Halfway up a robot's body, a block on each side ties both halves of the plastic skin to an inner deck. The front half stays on it for good; the rear half comes off for service.

Origin: the robot's centre at the deck's top face, with the skins' seam running up at the side.

- Deck: 6 thick, edge at 278; screw holes at 266, 16 before and behind the seam, reached from below only.
- Skins: 3 mm ABS, inner face at 286.7 and slightly curved.
- A plastic strip covers the seam inside: 16 wide, 1.5 thick.
- The rear skin's M5 screw enters square to the skin, 17 up and 18 behind the seam.

Left and right should be one piece. Expect a push of 40 N on the skin, and many openings over the years. At two a robot and 120 robots a year, 240 blocks are needed yearly.

The front skin is ABS, so a block of ABS bonds to it well. Printing gives the curved face without a tool, and thick walls round the holes give the screws something to hold.

The block is 60 long and 28 high, and runs from 257 out to the skin, less 0.1 for adhesive. A groove, 16.6 wide and 2 deep, fits over the seam strip, so the strip locates the block while it is glued. About 22 mm of its length then bond to the front skin.

From below, two 3.8 holes, 22 deep, take self-tapping screws through the deck. They are turned once and stay. The rear skin's screw is opened often, so it gets a threaded metal insert in a 6 mm seat.

That seat exists at both ends. Turned half round, the same block serves the other side, and the spare seat stays empty.

The part in build123d (millimetres):

```python
"""Middle mount, drawn in its place on the robot's left: z = 0 is the floor, and the deck's top face lies at z = 774."""

import functools
import math
from build123d import *

BASE_Z, BASE_T = 128, 12
BASE_TOP = BASE_Z + BASE_T
DECK_Z, DECK_T = (408, 768, 1118), 6    # aluminium, which keeps the centre of mass low
WALL = 3                     # formed ABS
HEM, CROWN = 112, 1518       # lower and upper edge of the shells
HULL = [(60, 244, 226), (225, 260, 245), (440, 276, 262), (700, 287, 273), (900, 291, 275), (1060, 286, 268), (1160, 274, 255),
        (1260, 248, 231), (1360, 203, 191), (1465, 139, 134), (1518, 99, 99), (1545, 76, 79)]    # height, half width, half depth
FIN = [(70, 298, 174, 180), (225, 298, 152, 186), (335, 298, 133, 183), (440, 298, 112, 168), (531, 298, 86, 147),
       (625, 296, 58, 116), (690, 290, 40, 84), (740, 279, 28, 52)]    # height, outer x, half axes of the section
DISH_R, DISH_RIM = 260, 40
DISHES = [(1225, 250, 15), (480, 293, 0)]    # side dishes of camera and sonar: height, deepest x, lean
MOUNT_Z = (BASE_TOP, *(z + DECK_T for z in DECK_Z[1:]))    # the shell mounts' undersides
MOUNT_H = 28
MOUNT_OFF = 18


def smooth(rows, z):
    """The row at height z, on a smooth curve through the rows."""
    k = max(0, min(len(rows) - 2, sum(r[0] <= z for r in rows) - 1))
    rate = lambda i: [(q - p) / (rows[i + 1][0] - rows[i][0]) for p, q in zip(rows[i], rows[i + 1])]

    def slope(i):
        if i in (0, len(rows) - 1):
            return rate(min(i, len(rows) - 2))
        below, above = rows[i][0] - rows[i - 1][0], rows[i + 1][0] - rows[i][0]
        return [(p * above + q * below) / (below + above) for p, q in zip(rate(i - 1), rate(i))]

    h = rows[k + 1][0] - rows[k][0]
    t = (z - rows[k][0]) / h
    return [(1 + 2 * t) * (1 - t) ** 2 * a + t * (1 - t) ** 2 * h * p + t * t * (3 - 2 * t) * b + t * t * (t - 1) * h * q
            for a, b, p, q in zip(rows[k], rows[k + 1], slope(k), slope(k + 1))][1:]


def hull_at(z, angle):
    """The hull's outside at height z; angle runs from the nose (0) to the left side (90)."""
    a, b = smooth(HULL, z)
    return Vector(a * math.sin(math.radians(angle)), -b * math.cos(math.radians(angle)), z)


def fin_at(z, angle):
    x, a, b = smooth(FIN, z)
    return Vector(x - a + a * math.sin(math.radians(angle)), -b * math.cos(math.radians(angle)), z)


def normal(surface, z, angle):
    return (surface(z, angle + 0.1) - surface(z, angle - 0.1)).cross(surface(z + 1, angle) - surface(z - 1, angle)).normalized()


def under(surface, z, angle, depth):
    """The point at height z that lies depth under the surface."""
    h = z
    for _ in range(4):
        h = z + depth * normal(surface, h, angle).Z
    p = surface(h, angle) - normal(surface, h, angle) * depth
    return Vector(p.X, p.Y, z)


def lofted(surface, rows, depth, count, first, last, step):
    """A solid through even sections of the surface, depth under it, closed by a chord."""
    wires = []
    for i in range(count):
        z = rows[0][0] + (rows[-1][0] - rows[0][0]) * i / (count - 1)
        angles = range(first, last + 1, step)
        points = [under(surface, z, a, depth) for a in angles]
        wires.append(Wire([Edge.make_spline(points, parameters=[float(a) for a in angles]), Edge.make_line(points[-1], points[0])]))
    return Solid.make_loft(wires)


@functools.cache
def hull(depth=0.0):
    return lofted(hull_at, HULL, depth, 19, -105, 105, 15)


@functools.cache
def fin(depth=0.0):
    return lofted(fin_at, FIN, depth, 10, -36, 108, 12)


@functools.cache
def blank(depth=0.0):
    """Hull, fins and side dishes as one solid, depth under the skin, from the nose to past the seam."""
    with BuildPart() as body:
        add(hull(depth))
        add([fin(depth), fin(depth).mirror(Plane.YZ)])
        for z, x, lean in DISHES:
            for side in (1, -1):
                with Locations(Pos(side * x, 0, z) * Rot(0, -side * lean, 0) * Rot(0, 0, -side * 3) * Pos(side * DISH_R, 0, 0) * Rot(90, 0, 0) * Rot(0, 0, 90)):
                    Cylinder(DISH_R + depth, 300, mode=Mode.SUBTRACT)
        with Locations((0, 10, 0)):
            Box(700, 400, 3200, align=(Align.CENTER, Align.MAX, Align.CENTER), mode=Mode.INTERSECT)
        rims = [edge for face in body.faces().filter_by(GeomType.CYLINDER) for edge in face.edges() if edge.center().Y < 9]
        fillet(rims, DISH_RIM - depth)
    return body.part.solid()


def on_skin(start, way, depth=0.0):
    """Where a ray from outside meets the blank, and the normal there."""
    at, out = min(blank(depth).find_intersection_points(Axis(start, way)), key=lambda hit: (hit[0] - Vector(start)).length)
    return at, out


@functools.cache
def side_spot(z, off):
    return on_skin((400, -off, z), (-1, 0, 0))


def both_sides(spot):
    return [tuple(Vector(side * v.X, v.Y, v.Z) for v in spot) for side in (1, -1)]


def seam_spots():
    return [spot for z in MOUNT_Z for spot in both_sides(side_spot(z + MOUNT_H / 2 + 3, MOUNT_OFF))]


GLUE = 0.1    # bond line


def seat(at, way):
    """A place whose z points along way."""
    return Location(Plane(Vector(at), z_dir=Vector(way)))


def grid(dx, dy, x=0, y=0):
    return [(x + i * dx / 2, y + j * dy / 2) for i in ((-1, 1) if dx else (0,)) for j in ((-1, 1) if dy else (0,))]


def pins(spots, d, z0, z1):
    """Cylinders along z, for holes and bosses."""
    return [Solid.make_cylinder(d / 2, abs(z1 - z0), Plane((x, y, min(z0, z1)))) for x, y in spots]


MOUNT_X = (268, 266, 248)
MOUNT_PITCH = 32
SEAM_LIPS = (12, 1.2, 16, 1.5)    # H-section that holds both shells' edges: width and thickness of its outer and inner lip


@functools.cache
def seam_section(depth, y):
    """The blank's section, depth under the skin and y ahead of the seam, moved into the seam's plane."""
    return Pos(0, y, 0) * blank(depth).split(Plane.XZ.offset(y)).faces().filter_by(Plane.XZ).sort_by(Axis.Y)[-1]


def seam_band(inner, outer, width, low=HEM, high=CROWN):
    """A band along the seam at +x, between two sections; each is given by its depth, its y and a shift along x."""
    small, large = (Pos(shift, 0, 0) * seam_section(depth, y) for depth, y, shift in (inner, outer))
    window = Face(Wire.make_polygon([(50, 0, low), (350, 0, low), (350, 0, high), (50, 0, high)]))
    return Solid.extrude(Pos(0, -width / 2, 0) * ((large & window).face() - small).face(), (0, width, 0))


level = 1

z, x = MOUNT_Z[level], MOUNT_X[level]
at, way = seam_spots()[2 * level]
inside = (WALL, SEAM_LIPS[2] / 2)
groove = seam_band((*inside, -SEAM_LIPS[3] - 0.5), (*inside, 3), SEAM_LIPS[2] + 0.6, z - 2, z + MOUNT_H + 2)    # it locates the block on the seam strip
with BuildPart() as mount:
    with Locations((x - 9, 0, z)):
        Box(60, 60, MOUNT_H, align=(Align.MIN, Align.CENTER, Align.MIN))
    add((hull if level else fin)(WALL + GLUE), mode=Mode.INTERSECT)
    add(groove, mode=Mode.SUBTRACT)
    add(pins(grid(0, MOUNT_PITCH, x), 3.8, z, z + 22), mode=Mode.SUBTRACT)
    for flip in (1, -1):
        with Locations(seat((at.X, flip * at.Y, at.Z), (way.X, flip * way.Y, way.Z))):
            Hole(3, WALL + 12)

result = mount.part
```
